- Carries the floor-strip sensor, a low obstacle sensor and their hood at the front of a robot.
- Datum: the floor under the robot's axis; y backward, z up, in mm.
- Chassis plate: top at z = 76, 6 mm thick, its round front edge at y = −200. It has 4.5 mm holes at (0, −186) and (0, −162), reached from below.
- Strip sensor: magnetic, 76 × 14 × 20, base at z = 28, M3 threads in its back at x = ±26, z = 38.
- Obstacle sensor: 32 × 20 × 18, base at z = 56, M3 threads in its back at x = ±11, z = 59.
- Hood: 84 wide, z = 28 to 90, its back at y = −207, with screw bosses at x = ±32, z = 62.
- All this must come out forward, through a notch 86 wide that reaches up to z = 91, without lifting the robot's skirt.
- Load: about 0.1 kg, and the odd knock. 150 a year.

Steel next to a magnetic sensor would disturb its reading, so this is 3 mm aluminium 5052, which also bends without cracking at a 4 mm inner radius.

One bend makes an angle. The foot lies on top of the chassis plate and the face hangs down in front of its edge, from y = −204 to −207. The foot is only 28 mm wide. Two clinch nuts in it take M4 screws from below, so a fitter undoes two screws and draws the whole nose out forward.

Below z = 70 the face widens to 84 mm, to back the strip sensor and the hood; this leaves 1 mm a side in the notch. The wide part stops short of the bend, so only the narrow tongue is folded.

Six 3.4 mm holes take the sensors' and the hood's screws from behind. The blank is laser-cut, bent and tumbled.

The part in CadQuery (millimetres):

```python
"""Sensor bracket. With its two screws undone from below, it draws out through the notch in the skirt."""

import cadquery as cq

SIDES = (1, -1)  # left, right
CLEAR = {3: 3.4, 4: 4.5, 5: 5.5, 6: 6.6, 8: 9}  # clearance hole of each metric screw
BLOCK_W = 84
BLOCK_Z = (28, 90)
SENSOR_SCREW_X = 11
CLINCH_D = {4: 5.4, 6: 8.7}  # holes for M4 and M6 clinch nuts: the nose is changed from below
PLATE_T = 6
BOTTOM_Z = 70
BOTTOM_TOP = BOTTOM_Z + PLATE_T
ALU_T, ALU_R = 3, 4  # sheet and inner bend radius of the aluminium brackets
NOSE_Y, NOSE_SCREWS, GUIDE, GUIDE_SCREW_X, NOSE_SONAR_Z = -204, [(0, -186), (0, -162)], (76, 14, 20), 26, 56
BLOCK_SCREWS = [(i * 32, 62) for i in SIDES]  # x, z
TONGUE = 28

NOSE_HOLES = [(i * GUIDE_SCREW_X, BLOCK_Z[0] + GUIDE[2] / 2) for i in SIDES] + [(i * SENSOR_SCREW_X, NOSE_SONAR_Z + 3) for i in SIDES]  # x, z

front, top, back = NOSE_Y - ALU_T, BOTTOM_TOP + ALU_T, NOSE_SCREWS[1][1] + 12
shoulder = BOTTOM_Z + PLATE_T - ALU_R - 2

tongue = (
    cq.Workplane("YZ", origin=(-TONGUE / 2, 0, 0))
    .polyline([
        (front, BLOCK_Z[0]),
        (NOSE_Y, BLOCK_Z[0]),
        (NOSE_Y, BOTTOM_TOP),
        (back, BOTTOM_TOP),
        (back, top),
        (front, top),
    ])
    .close()
    .extrude(TONGUE)
    .edges(cq.selectors.NearestToPointSelector((0, NOSE_Y, BOTTOM_TOP)))
    .fillet(ALU_R)
    .edges(cq.selectors.NearestToPointSelector((0, front, top)))
    .fillet(ALU_R + ALU_T)
)

plate = (
    cq.Workplane("XZ", origin=(0, NOSE_Y, (BLOCK_Z[0] + shoulder) / 2))
    .rect(BLOCK_W, shoulder - BLOCK_Z[0])
    .extrude(ALU_T)
    .edges("|Y")
    .fillet(3)
)

clinch_holes = (
    cq.Workplane("XY", origin=(0, 0, BOTTOM_TOP))
    .pushPoints(NOSE_SCREWS)
    .circle(CLINCH_D[4] / 2)
    .extrude(ALU_T)
)

screw_holes = (
    cq.Workplane("XZ", origin=(0, NOSE_Y, 0))
    .pushPoints(NOSE_HOLES + BLOCK_SCREWS)
    .circle(CLEAR[3] / 2)
    .extrude(ALU_T)
)

result = tongue.union(plate).cut(clinch_holes).cut(screw_holes)
```
